This lid covers the screw pulley of an electric cylinder and is also the cylinder's rear mounting face. Heights are from its seat on the belt housing.
- Mounting face: 63.5 mm square, 40 mm pilot standing 4 mm out, for thrust of 3,300 N.
- Four screws on a 46.5 mm square, 10 mm in the shank, heads 16 mm across and 7.8 mm high. They seat at 2.6 mm and must end just under the face.
- A pulley hub, 24.5 mm across, turns inside and reaches 5.5 mm.
- On one side the housing has a step 2.6 mm high, 31.75 mm from the axis. A belt channel 39 mm wide cuts through it and opens into a bay at 42 mm. Where the channel starts, the step's two corners are rounded to a radius of 4.5 mm, and the lid must follow them. A gasket lies on the step and needs support across the channel.

The screw heads set the height. They seat at 2.6 mm and need 8 mm of depth, so the lid is 10.6 mm thick with four open corner notches. It is milled from 6061-T6: both faces carry features, and 400 a year do not pay for a casting die.

The belt channel would leave a gap under the gasket. A tongue 2.6 mm thick, level with the housing's step, bridges it. It reaches 10 mm, to just short of the bay, and is 38.8 mm wide in the 39 mm channel, so it also centres the lid sideways. The lid's edge butts against the step and sets the other direction.

Inside, a recess 38 mm across and 8 mm deep clears the hub by 2.5 mm. The pilot on the outside makes up for it: 6.6 mm of metal remains over the recess. The thinnest place is at its rim, 2.8 mm from the recess's corner to the pilot's root, but the thrust passes outside it, through the face around the pilot. The pilot is 39.96 mm, and the screw holes are 10.5 mm.

The part in FreeCAD (millimetres):

```python
"""Housing lid. The cylinder's rear end face: z = 0 lies on the housing, and the pilot points to +z. It butts against the housing's step, and its tongue centres it."""

import FreeCAD as App
import Part
from FreeCAD import Vector

SIDE = 63.5
CORNER_R = 3
BOLT_SQUARE = 46.5
PILOT_D = 40
REAR_PILOT_L = 4
NOTCH_DEPTH, NOTCH_FROM = 8, 13.5
EDGE = 0.5  # edge break and lead-in
FIT = 0.04  # play of a spigot or journal
SLEEVE_HOLE = 10.5
HOUSING_DEPTH = 28.5
HOUSING_OVERALL = 39.1
LID_T = HOUSING_OVERALL - HOUSING_DEPTH
CHANNEL_W = 39
LID_ROOM_D = 38
LID_ROOM_DEPTH = 8
LID_FLANGE_T = LID_T - NOTCH_DEPTH
TONGUE_L, TONGUE_PLAY, TONGUE_R, TONGUE_TIP_R = 10, 0.2, 4.5, 2  # the tongue bridges the belt's channel under the gasket
CORNERS = ((1, 1), (-1, 1), (-1, -1), (1, -1))
BOLTS = [(i * BOLT_SQUARE / 2, j * BOLT_SQUARE / 2) for i, j in CORNERS]


def rounded_box(length, width, height, radius, x=0, y=0, z=0):
    """A box with rounded upright edges, centred on (x, y) and standing on z."""
    box = Part.makeBox(length, width, height, Vector(x - length / 2, y - width / 2, z))
    return box.makeFillet(radius, [e for e in box.Edges if e.BoundBox.ZLength > height / 2])


def notches():
    """The four corner notches that take the heads of the mounting screws."""
    centre = NOTCH_FROM + SIDE / 4
    radius = BOLT_SQUARE / 2 - NOTCH_FROM
    return [rounded_box(SIDE / 2, SIDE / 2, NOTCH_DEPTH, radius, i * centre, j * centre, LID_FLANGE_T) for i, j in CORNERS]


def lid_outline(tongue_w=CHANNEL_W - TONGUE_PLAY):
    """The housing lid's square and its tongue."""
    square = rounded_box(SIDE, SIDE, LID_FLANGE_T, CORNER_R)
    tongue = rounded_box(2 * TONGUE_L, tongue_w, LID_FLANGE_T, TONGUE_TIP_R, x=SIDE / 2)
    outline = square.fuse(tongue).removeSplitter()
    roots = [
        e for e in outline.Edges
        if abs(e.CenterOfMass.x - SIDE / 2) < 0.01 and abs(abs(e.CenterOfMass.y) - tongue_w / 2) < 0.01
    ]
    return outline.makeFillet(TONGUE_R, roots)


def lid_seam():
    """The housing lid's seam is chamfered on its three free sides, and runs out at the fourth."""
    seam = rounded_box(SIDE + 2 * TONGUE_L, SIDE, LID_FLANGE_T, CORNER_R, x=TONGUE_L)
    return seam.makeChamfer(EDGE, [e for e in seam.Edges if e.CenterOfMass.z < 0.01])


top = LID_T + REAR_PILOT_L
flange = lid_seam().common(lid_outline())

cap = rounded_box(SIDE, SIDE, NOTCH_DEPTH, CORNER_R, z=LID_FLANGE_T)
cap = cap.makeChamfer(EDGE, [e for e in cap.Edges if e.CenterOfMass.z > LID_T - 0.01])
cap = cap.cut(notches())

pilot_r = (PILOT_D - FIT) / 2
pilot = Part.makeCylinder(pilot_r, REAR_PILOT_L - EDGE, Vector(0, 0, LID_T))
lead_in = Part.makeCone(pilot_r, pilot_r - EDGE, EDGE, Vector(0, 0, top - EDGE))

part = flange.multiFuse([cap, pilot, lead_in]).removeSplitter()
room = Part.makeCylinder(LID_ROOM_D / 2, LID_ROOM_DEPTH)
holes = [Part.makeCylinder(SLEEVE_HOLE / 2, LID_T, Vector(x, y, 0)) for x, y in BOLTS]

result = part.cut([room] + holes).removeSplitter()
Part.show(result)
```
